A toy quadcopter needs a cover that closes its electronics tray, keeps four motors from being pulled up by 0.28 N of thrust each, lets lamps inside show and works the power switch. Take the joint with the tray as z 0, midway between the motors, y forward: the tray is 34.2x61 mm centred on y 1.3; its barbs, with catch faces at z -2.55, reach 0.4 mm beyond that outline at (±17.1, 0) and (0, -29.2), and 6.1 mm from each motor's axis on its outer side; the 8 mm motors stand at (±30.5, ±30.5) with tops at z 11.5, under 4.7 mm hubs and blades that sweep down to z 13.5. The tray's motor cups, 10.9 mm across, and the arms to them, 4.4 mm wide with the leads in open channels, also end at z 0; inside the cover, tabs up to z 1.3 reach x ±16 and y -28.1, and two ribs up to z 4.5 reach y 30.6, to centre it. The switch is at (0, -6.3), top at z 4.2, and needs 1.6 N over 0.25 mm; parts on the board reach z 6.8, and 100,000 covers a year go on by hand, without tools.

Translucent ABS lets the lamps through and is springy enough for snaps, and injection moulding forms every feature in one piece. The wall is 1 mm and the roof lies at z 10.8, clear of the board's parts and at least 2.7 mm under the blades.

Seven loops drop over the barbs, riding out 0.3 mm as they pass. Steel from the other mould half reaches down through their windows, so they need no side cores.

Each motor cap ends in a lip with a 6.4 mm hole. It overlaps the 8 mm can by 0.8 mm all round and sits 0.2 mm above it, so it stops the motor rising without pressing on it, and the hub turns freely in the hole.

The button is a tongue cut from the roof, with a pusher 0.3 mm above the switch. The pusher, 7.9 mm from the bend, goes down 0.55 mm, but the finger presses on the ring, 5.1 mm from the bend: a strain of 3 × 1 × 0.55 / (5.1 × (3 × 7.9 - 5.1)) = 1.7 %, and about 2 % with the switch pushing back. ABS yields at 2 to 3 % and bears only about 1.5 % when bent often, so the button as drawn is strained too far to work the switch for long. The bend must move 3 mm forward, BUTTON_ROOT_Y from 1.6 to 4.6, which still clears the scoop: 3 × 1 × 0.55 / (8.1 × (3 × 10.9 - 8.1)) = 0.8 %, and about 1 % with the switch pushing back. The bend must still be tried with repeated presses on the first mouldings.

The model, in build123d:

```python
"""Canopy. Here z 0 lies 9 mm above the joint with the tray."""

import functools
import math
from build123d import *

MOTOR_PITCH = 61
MOTOR_AT_R = MOTOR_PITCH / math.sqrt(2)
MOTOR_D = 8
MOTOR_TOP = 2.5
DRAFT = 1
SHUT_DRAFT = 3  # of the faces round an opening, where one half of the mould shuts on the other
BODY_W, BODY_L, BODY_CORNER = 34.2, 61, 3.5
BODY_Y = 1.3
NOSE_Y = BODY_Y + BODY_L / 2
SPLIT_Z = -9  # canopy on frame
ROOF_Z = 1.8
CANOPY_DRAFT = 2
CANOPY_WALL = 1
CANOPY_CHAMFER, CANOPY_SOFT = 1.3, 0.8
SCOOP_Y, SCOOP_W, SCOOP_NOSE_W, SCOOP_DEPTH = 8.3, 13, 18, 0.6
BUTTON_Y, BUTTON_D, BUTTON_SLOT = -3.5, 7.8, 0.8
BUTTON_NECK = 4.6
BUTTON_ROOT_Y = 1.6  # the button is a tongue of the roof that bends here
BUTTON_FACE_D, BUTTON_FACE_H = 6, 0.3
PUSHER_Y, PUSHER_D, PUSHER_PLAY = -6.3, 1.8, 0.3
CAP_D = 11.4
CAP_DRAFT = 1.6
CAP_TOP, LIP_TOP = 3.3, 3.7
LIP_D, LIP_HOLE = 8.8, 6.4
LIP_Z = MOTOR_TOP + 0.2
CAP_BORE = 8.5  # under the lip; the slots run out through the lip's rim to this size
CAP_SLOT_W, CAP_SLOT_BOTTOM = 3, -5
CAP_RIB_W, CAP_RIB_L, CAP_RIB_D = 1.2, 1.8, MOTOR_D + 0.1
ARM_W = 4.4
ARM_L = MOTOR_AT_R - BODY_W / math.sqrt(2) + ARM_W  # from the motor into the body
ARM_COVER = 1
BODY_LOOP = (7.2, 4.2, 1.5)
POD_LOOP = (5.8, 3.4, 1.2)
LOOP_UP, LOOP_DOWN, LOOP_CATCH = 3.1, 4.1, 2.7
LOOP_STAND = 0.05
PCB_T = 0.8
BOARD_Z = -12.6
BOARD_TOP = BOARD_Z + PCB_T
SWITCH_H = 7
BOTTOM = (Align.CENTER, Align.CENTER, Align.MIN)


def tan(degrees):
    return math.tan(math.radians(degrees))


def level(z):
    return Plane.XY.offset(z)


def block(w, l, z0, z1, at=(0, 0), corner=0, draft=DRAFT):
    """A box that is w x l at z0 and narrows toward z1."""
    with BuildPart() as solid:
        with BuildSketch(Plane((*at, z0), x_dir=(1, 0, 0), z_dir=(0, 0, z1 - z0))):
            RectangleRounded(w, l, corner) if corner else Rectangle(w, l)
        extrude(amount=abs(z1 - z0), taper=draft)
    return solid.part


def post(d, z0, z1, at=(0, 0), draft=DRAFT):
    """A round post that is d across at z0 and narrows toward z1."""
    h = abs(z1 - z0)
    with BuildPart() as solid:
        with Locations(Plane((*at, z0), x_dir=(1, 0, 0), z_dir=(0, 0, z1 - z0))):
            Cone(d / 2, d / 2 - h * tan(draft), h, align=BOTTOM) if draft else Cylinder(d / 2, h, align=BOTTOM)
    return solid.part


def turned(*profile):
    """A solid of revolution about z from its (radius, height) corners."""
    with BuildPart() as solid:
        with BuildSketch(Plane.XZ):
            Polygon(*profile, align=None)
        revolve(axis=Axis.Z)
    return solid.part


def prism(profile, width, y=0):
    """An (x, z) profile, extruded along y about its middle."""
    with BuildPart() as solid:
        with BuildSketch(Plane.XZ.offset(-y)):
            Polygon(*profile, align=None)
        extrude(amount=width / 2, both=True)
    return solid.part


def pods():
    """The four motor axes, +x pointing outward."""
    return PolarLocations(MOTOR_AT_R, 4, 45)


def loop_places():
    """Each snap loop: where its inner face meets the split, +x pointing outward, and its sizes."""
    body = [((BODY_W / 2, 0), 0), ((-BODY_W / 2, 0), 180), ((0, BODY_Y - BODY_L / 2), 270)]
    out = Pos(LOOP_STAND, 0, SPLIT_Z)
    return [(Pos(*at) * Rot(0, 0, way) * out, BODY_LOOP) for at, way in body] + [(pod * Pos(CAP_D / 2, 0) * out, POD_LOOP) for pod in pods().locations]


def loop_window(sizes):
    _, window_w, t = sizes
    return block(2 * t + 3, window_w, -LOOP_CATCH, LOOP_UP + 1, at=(t, 0), draft=-DRAFT)


def loop_side(sizes):
    """The loop seen from the side: it stands proud of the wall, so that steel can pass down through its window."""
    w, _, t = sizes
    root, lean = -0.9, LOOP_DOWN * tan(DRAFT)
    return prism([(root, 0), (0, 0), (lean, 0.4 - LOOP_DOWN), (0.2, -LOOP_DOWN), (t - lean, -LOOP_DOWN), (t, 0), (t - 0.02, 1), (0, LOOP_UP), (root, LOOP_UP)], 2 * w)


@functools.cache
def snap_loop(sizes):
    w, _, t = sizes
    lean = LOOP_DOWN * tan(DRAFT)
    with BuildPart() as loop:
        with BuildSketch(Plane.YZ) as face:
            Polygon((w / 2, 0), (w / 2 - lean, LOOP_DOWN), (lean - w / 2, LOOP_DOWN), (-w / 2, 0), (lean - w / 2, -LOOP_DOWN), (w / 2 - lean, -LOOP_DOWN), align=None)
            fillet(face.vertices().group_by(Axis.Y)[0], 0.9)
        extrude(amount=2 * t, both=True)
        add(loop_side(sizes), mode=Mode.INTERSECT)
        add(loop_window(sizes), mode=Mode.SUBTRACT)
    return loop.part


def body_block(z1, inset=0, draft=DRAFT):
    """The body's outline, from the split to z1."""
    return block(BODY_W - 2 * inset, BODY_L - 2 * inset, SPLIT_Z, z1, at=(0, BODY_Y), corner=BODY_CORNER - inset, draft=draft)


def radial_slot(w, start, end):
    """A round-ended slot through a pod's wall on +x; it widens from its round end to its open end."""
    way = math.copysign(1, end - start)
    centre, wide = start + way * w / 2, w / 2 + abs(end - start) * tan(DRAFT)
    with BuildPart() as slot:
        with BuildSketch(Plane.YZ.offset(MOTOR_D / 4)):
            with BuildLine():
                ThreePointArc((-w / 2, centre), (0, start), (w / 2, centre))
                Polyline((w / 2, centre), (wide, end), (-wide, end), (-w / 2, centre))
            make_face()
        extrude(amount=CAP_D / 2 - MOTOR_D / 4 + 0.03, dir=(1, 0, 0))
    return slot.part


def hood(inset=0):
    """The canopy's box with its chamfer and the scoop in its nose; with an inset, the room in it."""
    top, nose = ROOF_Z - inset, NOSE_Y + 2
    wide = inset * 0.4
    with BuildPart() as solid:
        add(body_block(top, inset, CANOPY_DRAFT))
        chamfer(solid.faces().sort_by(Axis.Z)[-1].edges(), CANOPY_CHAMFER - inset * 0.45)
        if not inset:
            fillet(solid.edges().group_by(Axis.Z)[-1] + solid.edges().group_by(Axis.Z)[-3], CANOPY_SOFT)
        with BuildSketch(Plane((0, 0, top), x_dir=(1, 0, 0), z_dir=(0, 0, -1))) as scoop:
            Polygon(*[(s * (w / 2 + wide), -y) for s, w, y in ((-1, SCOOP_W, SCOOP_Y - wide), (-1, SCOOP_NOSE_W, nose), (1, SCOOP_NOSE_W, nose), (1, SCOOP_W, SCOOP_Y - wide))], align=None)
            fillet(scoop.vertices().group_by(Axis.Y)[-1], 1.2 + wide)
        extrude(amount=SCOOP_DEPTH, taper=45, mode=Mode.SUBTRACT)
    return solid.part


def cap_bore():
    """It leans most behind the slots"""
    r, knee = CAP_BORE / 2, CAP_SLOT_BOTTOM - 0.5
    wide = r + (LIP_Z - knee) * tan(SHUT_DRAFT)
    return turned((0, SPLIT_Z), (wide + (knee - SPLIT_Z) * tan(DRAFT), SPLIT_Z), (wide, knee), (r, LIP_Z), (0, LIP_Z))


def cap():
    """A motor cap: four slots, and a lip that holds the can down."""
    slot = radial_slot(CAP_SLOT_W, CAP_SLOT_BOTTOM, LIP_TOP + 1)
    r = CAP_RIB_D / 2
    rib = prism([(r, LIP_Z), (r, LIP_Z - CAP_RIB_L), (r + 1, LIP_Z - CAP_RIB_L - 1.2), (r + 1, LIP_Z)], CAP_RIB_W)
    with BuildPart() as cover:
        add(block(ARM_L, ARM_W, SPLIT_Z, SPLIT_Z + ARM_COVER, at=(-ARM_L / 2, 0)))
        fillet(cover.edges().filter_by(Axis.X).group_by(Axis.Z)[-1], 0.5)
    with BuildPart() as pod:
        add(post(CAP_D, SPLIT_Z, CAP_TOP, draft=CAP_DRAFT))
        fillet(pod.faces().sort_by(Axis.Z)[-1].edges(), 0.3)
        add(turned((0, LIP_Z), (LIP_D / 2, LIP_Z), (LIP_D / 2, LIP_TOP - (LIP_D - CAP_BORE) / 2), (CAP_BORE / 2, LIP_TOP), (0, LIP_TOP)))
        with PolarLocations(0, 4):
            add(slot, mode=Mode.SUBTRACT)
        add(post(CAP_BORE, LIP_Z, LIP_TOP, draft=0))
        add(cover.part)
    with BuildPart() as room:
        add(cap_bore())
        with PolarLocations(0, 4, 45):
            add(rib, mode=Mode.SUBTRACT)
        add(post(LIP_HOLE, LIP_Z, LIP_TOP, draft=0))
    return pod.part, room.part


def button_slot():
    with BuildSketch() as slot:
        with Locations((0, BUTTON_Y)):
            Circle(BUTTON_D / 2 + BUTTON_SLOT)
        with Locations((0, BUTTON_ROOT_Y)):
            Rectangle(BUTTON_NECK + 2 * BUTTON_SLOT, BUTTON_ROOT_Y - BUTTON_Y, align=(Align.CENTER, Align.MAX))
        with Locations((0, BUTTON_Y)):
            Circle(BUTTON_D / 2, mode=Mode.SUBTRACT)
            Rectangle(BUTTON_NECK, 2 * BUTTON_D, align=(Align.CENTER, Align.MIN), mode=Mode.SUBTRACT)
    return slot.sketch


pod, room = cap()
r, ceiling = BUTTON_FACE_D / 2, ROOF_Z - CANOPY_WALL
with BuildPart() as canopy:
    add(hood())
    with pods():
        add(pod)
    for place, sizes in loop_places():
        add(place * snap_loop(sizes))
    add(hood(CANOPY_WALL), mode=Mode.SUBTRACT)
    with pods():
        add(room, mode=Mode.SUBTRACT)
    extrude(level(ceiling) * button_slot(), amount=CANOPY_WALL, dir=(0, 0, 1), mode=Mode.SUBTRACT)
    add(Pos(0, BUTTON_Y, ROOF_Z) * turned((0, 0), (r, 0), (r - 0.3, BUTTON_FACE_H), (r - 0.8, BUTTON_FACE_H), (r - 1.3, 0.1), (0, 0.1)))
    add(post(PUSHER_D, ceiling, BOARD_TOP + SWITCH_H + PUSHER_PLAY, at=(0, PUSHER_Y)))

result = canopy.part
```
